This last link of a bench robot pitches ±120 degrees between two cheeks 75 mm apart and carries the tool-roll drive. Measure from the wrist centre. The forearm's throat begins 83 mm behind it. On one side a gear output, Ø31 with ten M3 threads on a 25 mm circle, has its face at 27 mm; the gear's Ø55 body ends at 30 mm. On the other side, at 35 mm, sits a pivot with a Ø32 spigot and four M3 screws on a 41 mm circle, and a fixed Ø6 dowel at radius 34, straight behind the axis, reaches in to 32 mm. The roll unit, Ø61, enters from the front and seats at 57 mm, with M4 screws at ±27 by ±28 mm. Its 40 mm square motor, sockets on top, ends 29 mm behind centre; its leads come through the pivot. The unit's grease outlet, Ø3.3, points down 37.5 mm ahead of centre and 6 mm towards the pivot. With the wrist straight, a Ø5 gauge pin comes through the pivot's cheek 44 mm behind and 36 mm above centre. A cover on top takes four M3 screws, 36 mm behind and 38 mm ahead of centre, at ±18.5 mm; two more M3 threads, 50.5 mm ahead, are for the cell builder. To find the roll's zero, a second Ø5 gauge pin stands in the front face, 5 mm towards the gear and 40.5 mm below centre. An earth lead ends inside on an M3 screw. Peak pitch torque is 19 N m. 800 a year.

A closed, light box with bosses inside suits a sand casting in A356, milled on the seats. Its back is an arc of 75 mm radius about the pitch axis, so it passes the throat by almost 8 mm at every angle. The sides stand at ±35 mm, 2.5 mm off each cheek.

Walls are 5 to 6 mm, but milling leaves 4.5 mm beside the roll unit and 2.4 mm under the stop's slot. The gear drives a 4.5 mm web, and each of its ten screws carries 19 / 0.0125 / 10 = 152 N. The web's inner face lies 2.5 mm from the motor, which leaves room for button heads. They are driven through the opposite Ø32 bore: the heads reach 15.4 mm from the axis, and the bore's radius is 16.

An arc slot, 7 mm wide and 3.6 deep, takes the dowel and stops the wrist 3 degrees beyond its travel. Behind the motor about 40 mm remain for the leads, and a 28 mm wide window on top gives access to its plugs.

The model, in CadQuery:

```python
"""Wrist housing."""

import math
import cadquery as cq

LIMITS = {"J5": (-120, 120)}
LEAD_IN = 0.5
PACKING = 0.7
PITCH = {3: 0.5, 4: 0.7}
CLEAR = {3: 3.4}

FLAT_D = 55
FLAT_BODY = 22
FLAT_LENGTH = 25
FLAT_OUTPUT = 31
J5_Y = 52
J6_X = 44
GREASE_HOLE = 3.3
GREASE_WELL, GREASE_RIB = (10, 6), 10  # the sunk seat of the relief plug, and the rib that leads from it to the roll unit's bore
RELIEF_PLUG = (4, 4)  # thread and length; it is taken out while a wrist gear is greased
ORIGIN_PIN = (5, 8)  # the gauge pin that finds the origin of each axis, and the depth of its blind H7 holes

SHEET = 2
EAR_R = 7
J5_ORIGIN = (-44, 36)  # the gauge pin goes through the cheek into the wrist at J5 = 0; a plug shuts each of the two holes
WRIST_STOP_R = 34
WRIST_SLOT = (7, 3.6)
WRIST_R, WRIST_END, WRIST_HALF, WRIST_SIDE, WRIST_WALL = 75, 57, 46, 35, 5
WRIST_WINDOW = (-34, 41.5, 28)
WRIST_EARTH, WRIST_LEDGE = (-28, -8, 39), (-42, -23.5, -13, -3, 30)
J6_ORIGIN = (WRIST_END, ORIGIN_PIN[0], -40.5)  # a gauge pin here touches one in the tool flange's rim at J6 = 0
WRIST_WEB, WEB_SPOT = 22.5, 32  # inner face of the wall that the J5 gear drives
PIVOT, PIVOT_SEAT = cq.Plane((0, -WRIST_SIDE, 0), (1, 0, 0), (0, -1, 0)), 32
CUP_D = 61
CUP_FLANGE = 4
CUP_FLOOR = 11
J6_RELIEF = cq.Plane((J6_X - 6.5, -6, 2 - WRIST_HALF), (0, -1, 0), (0, 0, -1))


def polar(r, angle, centre=(0, 0)):
    return (centre[0] + r * math.cos(math.radians(angle)), centre[1] + r * math.sin(math.radians(angle)))


def oblong(x0, x1, y0, y1, r, z0, z1):
    block = cq.Workplane("XY").box(x1 - x0, y1 - y0, z1 - z0, centered=False)
    return block.edges("|Z").fillet(r).translate((x0, y0, z0))


def spun(places, points):
    """Revolves (radius, z) points about the z of each place."""
    tool = cq.Workplane("XZ").polyline(points).close().revolve(360, (0, 0), (0, 1)).val()
    return places.eachpoint(lambda loc: tool.moved(loc), True)


def tapped(places, d, grip, length):
    thread = math.ceil(length - grip + 1.5 * PITCH[d])
    drilled = thread + 3 * PITCH[d]
    r, core = d / 2, (d - PITCH[d]) / 2
    point = core * math.tan(math.radians(20))
    return spun(places, [(0, 0), (r, 0), (r, -thread), (core, -thread), (core, -drilled), (0, -drilled - point)])


def seat(place, d, depth):
    """A bore with a lead-in, down from the face place."""
    return spun(place, [(0, 0), (d / 2 + LEAD_IN, 0), (d / 2, -LEAD_IN), (d / 2, -depth), (0, -depth)])


def wrist_profile(wall, end, front, y=0):
    radius, corner, back = WRIST_R - wall, 32 - wall, wall - WRIST_HALF
    inner = radius - corner
    z_top, z_low = front - corner, back + corner
    x_top, x_low = -math.sqrt(inner**2 - z_top**2), -math.sqrt(inner**2 - z_low**2)
    k = radius / inner
    return (
        cq.Workplane("XZ", origin=(0, y, 0))
        .moveTo(end, front)
        .lineTo(x_top, front)
        .tangentArcPoint((k * x_top, k * z_top), relative=False)
        .threePointArc((-radius, 0), (k * x_low, k * z_low))
        .tangentArcPoint((x_low, back), relative=False)
        .lineTo(end, back)
        .close()
    )


def wrist_skin():
    return (
        wrist_profile(-0.3, WRIST_END + 10, WRIST_HALF + 2.5)
        .extrude(WRIST_SIDE, taper=1)
        .faces("<Y")
        .edges()
        .fillet(5)
        .mirror("XZ", union=True)
        .intersect(cq.Workplane("XY").box(200, 200, 200).translate((WRIST_END - 100, 0, WRIST_HALF - 100)))
    )


def wrist_room():
    x0, x1, width = WRIST_WINDOW
    ex, ey, ez = WRIST_EARTH
    rx, ry, rz = J6_RELIEF.origin.toTuple()
    room = wrist_profile(WRIST_WALL, J6_X - 4, WRIST_HALF - WRIST_WALL - 1, WRIST_SIDE - WRIST_WALL).extrude(
        2 * (WRIST_SIDE - WRIST_WALL) - 1
    )
    return (
        room.cut(
            cq.Workplane("ZX", origin=(0, WRIST_WEB - 1, 0)).circle((FLAT_D + 11) / 2).extrude(WRIST_SIDE - WRIST_WEB + 1)
        )
        .cut(oblong(rx - CUP_FLOOR / 2, rx + CUP_FLOOR / 2, ry - GREASE_RIB / 2, ry + GREASE_RIB / 2, 2, rz, rz + 20))
        .cut(cq.Workplane(PIVOT).pushPoints([J5_ORIGIN]).circle(EAR_R).extrude(-ORIGIN_PIN[1] - 5))
        .union(
            cq.Workplane("YZ", origin=(J6_X - CUP_FLOOR - 2, 0, 0))
            .circle((CUP_D - 4) / 2)
            .extrude(WRIST_END + 15 - (J6_X - CUP_FLOOR - 2))
        )
        .cut(oblong(*WRIST_LEDGE[:4], 3, WRIST_LEDGE[4], WRIST_HALF))
        .union(oblong(0, x1, -width / 2, width / 2, 6, 0, WRIST_HALF))
        .union(oblong(x0, x1, -width / 2, width / 2, 6, ez - 1, ez + 22))
        .cut(cq.Workplane("XY", origin=(ex, ey, ez)).circle(4).extrude(-1))
    )


def wrist_slot():
    """The stop dowel meets its ends 3 degrees beyond the limits of J5."""
    start, end = 178 + LIMITS["J5"][0], 182 + LIMITS["J5"][1]
    r, half = WRIST_STOP_R, WRIST_SLOT[0] / 2
    middle = (start + end) / 2
    return (
        cq.Workplane(PIVOT)
        .moveTo(*polar(r + half, start))
        .threePointArc(polar(r + half, middle), polar(r + half, end))
        .threePointArc(polar(half, end + 90, polar(r, end)), polar(r - half, end))
        .threePointArc(polar(r - half, middle), polar(r - half, start))
        .threePointArc(polar(half, start - 90, polar(r, start)), polar(r + half, start))
        .close()
        .extrude(-WRIST_SLOT[1])
    )


part = wrist_skin().cut(wrist_room())

# bores
gear_floor = J5_Y - FLAT_BODY - 1
part = (
    part.cut(seat(cq.Workplane("YZ", origin=(WRIST_END, 0, 0)), CUP_D, WRIST_END - J6_X + CUP_FLOOR + 1))
    .cut(cq.Workplane("ZX", origin=(0, gear_floor, 0)).circle((FLAT_D + 3) / 2).extrude(WRIST_SIDE - gear_floor))
    .cut(seat(cq.Workplane("ZX", origin=(0, gear_floor, 0)), FLAT_OUTPUT, FLAT_LENGTH - FLAT_BODY - 1))
    .cut(cq.Workplane("ZX").circle(WEB_SPOT / 2).extrude(WRIST_WEB))
    .cut(seat(cq.Workplane(PIVOT), PIVOT_SEAT, 10))
    .cut(wrist_slot())
)

# clearance, origin and grease holes
part = (
    part.cut(
        cq.Workplane("ZX", origin=(0, WRIST_WEB, 0))
        .polarArray(12.5, 90, 360, 10)
        .circle(CLEAR[3] / 2)
        .extrude(J5_Y - FLAT_LENGTH - WRIST_WEB)
    )
    .cut(cq.Workplane(PIVOT).pushPoints([J5_ORIGIN]).circle(ORIGIN_PIN[0] / 2).extrude(-ORIGIN_PIN[1]))
    .cut(cq.Workplane("YZ", origin=J6_ORIGIN).circle(ORIGIN_PIN[0] / 2).extrude(-ORIGIN_PIN[1]))
    .cut(cq.Workplane(J6_RELIEF).circle(GREASE_WELL[0] / 2).extrude(GREASE_WELL[1]))
    .cut(cq.Workplane(J6_RELIEF).circle(GREASE_HOLE / 2).extrude(-CUP_D / 3))
)

# threads
top = cq.Plane((0, 0, WRIST_HALF), (1, 0, 0), (0, 0, 1))
wrist_spots = [(x, y) for x in (-36, 38) for y in (-18.5, 18.5)]
part = (
    part.cut(tapped(cq.Workplane(J6_RELIEF), RELIEF_PLUG[0], 0, RELIEF_PLUG[1]))
    .cut(tapped(cq.Workplane(top).pushPoints(wrist_spots), 3, SHEET + PACKING, 8))
    .cut(tapped(cq.Workplane(top).pushPoints([(50.5, -18.5), (50.5, 18.5)]), 3, 0, 4.5))
    .cut(tapped(cq.Workplane("XY", origin=WRIST_EARTH), 3, 1, 6))
    .cut(tapped(cq.Workplane(PIVOT).polarArray(41 / 2, 45, 360, 4), 3, 4, 10))
    .cut(tapped(cq.Workplane("YZ", origin=(WRIST_END, 0, 0)).rarray(54, 56, 2, 2), 4, CUP_FLANGE, 12))
)

result = part
```
